On a washing robot, each brush head tips through 10 degrees on two steel pins of 11.95 mm diameter, and each pin turns in a bush carried by a 6 mm aluminium side plate with a reamed 16 mm hole. Taking the plate's inner face as datum, the head's bracket starts 7 mm inward and must be kept from wandering sideways; a washer lies just outside the plate. The worst radial load is 600 N, with the head held up for transport. The bush gets water and grit, is never greased, and is needed 1,200 times a year.

The pin moves slowly, wet and without grease, so I choose acetal, which needs no lubricant and does not corrode. At 1,200 a year turning from bar is cheap enough, and there is no mould to pay for.

The sleeve is 16.1 mm across, 0.1 mm over its hole, so it presses in and stays. It is 6 mm long, the same as the plate. A flange, 24 mm across and 6.4 mm thick, fills the gap to the bracket and leaves 0.6 mm of side play.

The bore runs the whole 12.4 mm and is reamed to 12.2 mm. That gives 0.25 mm of play on the pin's diameter, part of which the press fit takes up. The bearing pressure is 600 / (12 x 12.4) = 4 MPa on average. The bracket loads the pin beyond the flange, though: its near face is 6.8 mm from the bore's middle. That tilts the pin and raises the pressure at the flange's end to about 4 x (1 + 6 x 6.8 / 12.4) = 17 MPa. Acetal yields at about 65 MPa, and the pin stands still in transport, so the bore bears it. The sleeve is the weak spot: only its 6 mm lie in the plate, and their middle is 10 mm from the bracket. Without help from the flange, the sleeve's edge would be pressed with 600 / (16 x 6) x (1 + 6 x 10 / 6) = 69 MPa, just over yield. The flange leans on the plate and takes part of that, but how much is open. So before the first batch, load a pin in its bush and plate with 600 N for a day, 7 mm from the plate. If the bush has worked loose, turn the same shape from PEEK, which yields at about 100 MPa. Both outer ends have a 0.5 mm chamfer, which also leads the sleeve into its hole.

The part in FreeCAD (millimetres):

```python
"""Pivot bush. z = 0 is the flange's free face, toward the bracket; the plate's inner face is at z = 6.4, and z points outward."""

import FreeCAD as App
import Part
from FreeCAD import Vector

LEAD_IN = 0.5
FRAME_T = 6
PIVOT_D = 12
BUSH_D, BUSH_FLANGE_D, BUSH_FLANGE_T = 16, 24, 6.4


def half_section(points):
    """Half the section of a round piece, from (diameter, z) corners."""
    corners = [Vector(d / 2, 0, z) for d, z in points]
    return Part.Face(Part.makePolygon(corners + corners[:1]))


def stepped(*steps, c=LEAD_IN):
    """The outside of a shaft from its steps (diameter, length), with both ends chamfered."""
    points, z = [], 0
    for d, length in steps:
        points += [(d, z), (d, z + length)]
        z += length
    first, last = steps[0][0], steps[-1][0]
    return [(first - 2 * c, 0), (first, c), *points[1:-1], (last, z - c), (last - 2 * c, z)]


BUSH_BORE = PIVOT_D + 0.2
BUSH_PROFILE = stepped((BUSH_FLANGE_D, BUSH_FLANGE_T), (BUSH_D + 0.1, FRAME_T))

section = half_section([(BUSH_BORE, 0), *BUSH_PROFILE, (BUSH_BORE, BUSH_FLANGE_T + FRAME_T)])
bush = section.revolve(Vector(0, 0, 0), Vector(0, 0, 1), 360)

result = bush
Part.show(result)
```
